We need 200 rails a year, two for each scanner. A rail lies level beside a water tank and carries one end of a moving gantry.

Heights count from the top of its two support pads, lengths from its middle. The pads are 22 across, at 295 each way, with two M3 threads 7 before and behind their centres. A corner piece meets each end, its shoulder at 344, with a tongue 25.6 wide and 26 long that enters the rail; it has M3 threads 10 to each side, 13 in. A 15 mm guide tube runs along the middle, 15 up, on a strip 6 wide that wants a screw every 90. The runner on that tube is 24 wide, starts 4 up, and is driven from above along the whole length. The gantry's carriage passes at 40, and the tank is 25 inboard. Load is up to 55 N anywhere, and sag should stay under 0.1 mm. Expect splashes.

The runner has to travel inside the rail and be reached from above, which makes the section a channel, open on top. I take 32 × 36 with 3 mm walls in 6063-T6, sawn to 688, drilled and anodised. Inside it is 26 wide, so the 24 mm runner has 1 mm at each side and 1 mm over the floor, and the tongues fit closely.

With 55 N in the middle of the 590 between pads, and a second moment of 39,000 mm⁴, the channel alone sags about 0.09 mm.

All screws pass through the floor. Those for the tongues and the seven for the guide's strip are countersunk from below. The pads' screws are countersunk from above, so their heads lie flush under the guide's strip.

Splashes that land in the channel need a way out: the tongues close its ends to 0.2 mm a side, and screws fill all their holes in the floor, which would hold water around the strip. So four 5 mm drain holes go through the floor, 8 to each side of the middle, at 190 each way. There they clear the strip and the walls by 2.5 mm, and miss the pads and the screws.

The model, in build123d:

```python
"""Side rail."""

from build123d import *

level_y = 295
pad_holes = 7
support_holes = range(-270, 271, 90)
rail_end = 344
rail_w = 32
rail_h = 36
rail_wall = 3
tongue_holes = (10, 13)
drain_d = 5
drain_holes = (8, 190)  # on both sides of the guide's strip
CLEAR = {2.5: 2.9, 3: 3.4, 4: 4.5, 5: 5.5}
Z = Vector(0, 0, 1)
CUT, SIDES = Mode.SUBTRACT, (-1, 1)


def span(size, middle=0):
    return middle - size / 2, middle + size / 2


def on(point, way=Z, side=None):
    """The place at point with its z along way and its x along side."""
    return Location(Plane(point, side, way) if side else Plane(point, z_dir=way))


def block(xs, ys, zs, r=0, along="Z", mode=Mode.ADD):
    """An extruded rectangle, with corners of radius r along one axis."""
    plane, us, vs, ws = {"X": (Plane.YZ, ys, zs, xs), "Y": (Plane.ZX, zs, xs, ys), "Z": (Plane.XY, xs, ys, zs)}[along]
    with BuildSketch(plane.offset(min(ws))) as outline:
        with Locations((sum(us) / 2, sum(vs) / 2)):
            size = abs(us[1] - us[0]), abs(vs[1] - vs[0])
            RectangleRounded(*size, r) if r else Rectangle(*size)
    extrude(outline.sketch, abs(ws[1] - ws[0]), dir=plane.z_dir, mode=mode)


def pocket(xs, ys, zs, r=0, along="Z"):
    block(xs, ys, zs, r, along, CUT)


def boss(d, point, way, length, mode=Mode.ADD):
    with Locations(on(point, way)):
        Cylinder(d / 2, length, align=(Align.CENTER, Align.CENTER, Align.MIN), mode=mode)


def hole(d, point, way, depth, lead=0):
    """A hole from point along way, with a lead-in chamfer at its mouth."""
    boss(d, point, way, depth, CUT)
    if lead:
        with Locations(on(point, way)):
            Cone(d / 2 + lead, d / 2, lead, align=(Align.CENTER, Align.CENTER, Align.MIN), mode=CUT)


def countersunk(size, point, way, depth):
    """A clearance hole for an ISO 10642 screw."""
    hole(CLEAR[size], point, way, depth, (2.24 * size - CLEAR[size]) / 2)


rail_tongue_holes = [(u * tongue_holes[0], s * (rail_end - tongue_holes[1])) for s in SIDES for u in SIDES]
rail_pad_holes = [(0, s * level_y + u * pad_holes) for s in SIDES for u in SIDES]
rail_support_holes = [(0, y) for y in support_holes]
rail_drain_holes = [(u * drain_holes[0], s * drain_holes[1]) for s in SIDES for u in SIDES]

with BuildPart() as part:
    block(span(rail_w), span(2 * rail_end), (0, rail_h))
    pocket(span(rail_w - 2 * rail_wall), span(2 * rail_end), (rail_wall, rail_h))  # open on top
    for x, y in rail_tongue_holes + rail_support_holes:
        countersunk(3, (x, y, 0), Z, rail_wall)
    for x, y in rail_pad_holes:
        countersunk(3, (x, y, rail_wall), -Z, rail_wall)
    for x, y in rail_drain_holes:
        hole(drain_d, (x, y, 0), Z, rail_wall)

result = part.part
```
